Pushing an unstripped wire of 22 to 26 AWG into this contact must join its copper to a circuit board. The contact stands in a plated 0.85 mm hole in a 1.6 mm board and must hold its angle there until soldered; measured from the board's rear face, the wire comes to rest on a plastic floor 5.1 mm up, between towers 11.5 mm high. Up to that floor a pocket of 3.0 x 0.9 mm, turned 45° to the wire, surrounds it. A punch-down tool strikes with up to 100 N towards the board, the contact is rated for 1.5 A indoors, and 8,000,000 are needed a year.

Eight million a year of a small springy part means a flat blank from a progressive die, with no bends. I use phosphor bronze 0.6 mm thick, tinned over nickel for soldering and for a lasting joint with copper.

The blade is a fork 2.8 mm wide with a 0.6 mm slot. At 45° the wire sees an opening of 0.6 × cos 45° - 0.6 × sin 45° = 0, so two opposite corners cut the insulation and notch the copper at every gauge. The slot ends in a 0.7 mm round eye, 2.7 mm below the wire's floor, which gives the arms length to spring. I expect 22 AWG to leave a slight set, to be tested. A vee 1.8 mm wide at the top catches the wire.

The tail is 0.7 x 0.6 mm, 0.92 mm across its corners, so it grips the 0.85 mm hole. Shoulders beside it stand on the board and take the punch.

The model, in FreeCAD:

```python
"""IDC contact. x runs from the board towards the wire; the board's rear face lies at x = BASE_X, 21.6 mm, not at 0."""

import FreeCAD as App
import Part
from FreeCAD import Vector

REAR = 20
BOARD_T = 1.6
TAIL_OUT = 0.8
BASE_X = REAR + BOARD_T
SLOT_X = 26.7
IDC_W = 2.8
IDC_T = 0.6
IDC_TIP = 30.4
FORK_GAP, FORK_MOUTH, FORK_VEE = 0.6, 1.8, 0.9
EYE_X, EYE_D, IDC_R = 24, 0.7, 0.3
IDC_TAIL = 0.7  # its corners grip the board's hole, so that the blade keeps its stand and angle for soldering


def symmetric(*points):
    """An outline from its upper half."""
    return [(u, -v) for u, v in points] + list(points[::-1])


def fork_edge():
    """Half the fork's slot along x: it narrows from the eye to where the wire lies, and opens in a vee."""
    return [(EYE_X, EYE_D / 2), (SLOT_X, FORK_GAP / 2), (IDC_TIP - FORK_VEE, FORK_GAP / 2), (IDC_TIP, FORK_MOUTH / 2)]


def plate(points, thickness):
    """A flat plate with the given outline, centred on z = 0."""
    corners = [Vector(x, y, -thickness / 2) for x, y in points]
    return Part.Face(Part.makePolygon(corners + corners[:1])).extrude(Vector(0, 0, thickness))


blade = plate(
    symmetric((REAR - TAIL_OUT, IDC_TAIL / 2), (BASE_X, IDC_TAIL / 2), (BASE_X, IDC_W / 2), (IDC_TIP, IDC_W / 2)),
    IDC_T,
)
corner_edges = [
    e
    for e in blade.Edges
    if abs(e.tangentAt(e.FirstParameter).z) > 0.99
    and (abs(e.CenterOfMass.y) > IDC_TAIL or e.CenterOfMass.x < REAR)
]
blade = blade.makeFillet(IDC_R, corner_edges)
fork = plate(symmetric(*fork_edge()), 2 * IDC_T)
eye = Part.makeCylinder(EYE_D / 2, 2 * IDC_T, Vector(EYE_X, 0, -IDC_T))

result = blade.cut(fork).cut(eye)
Part.show(result)
```
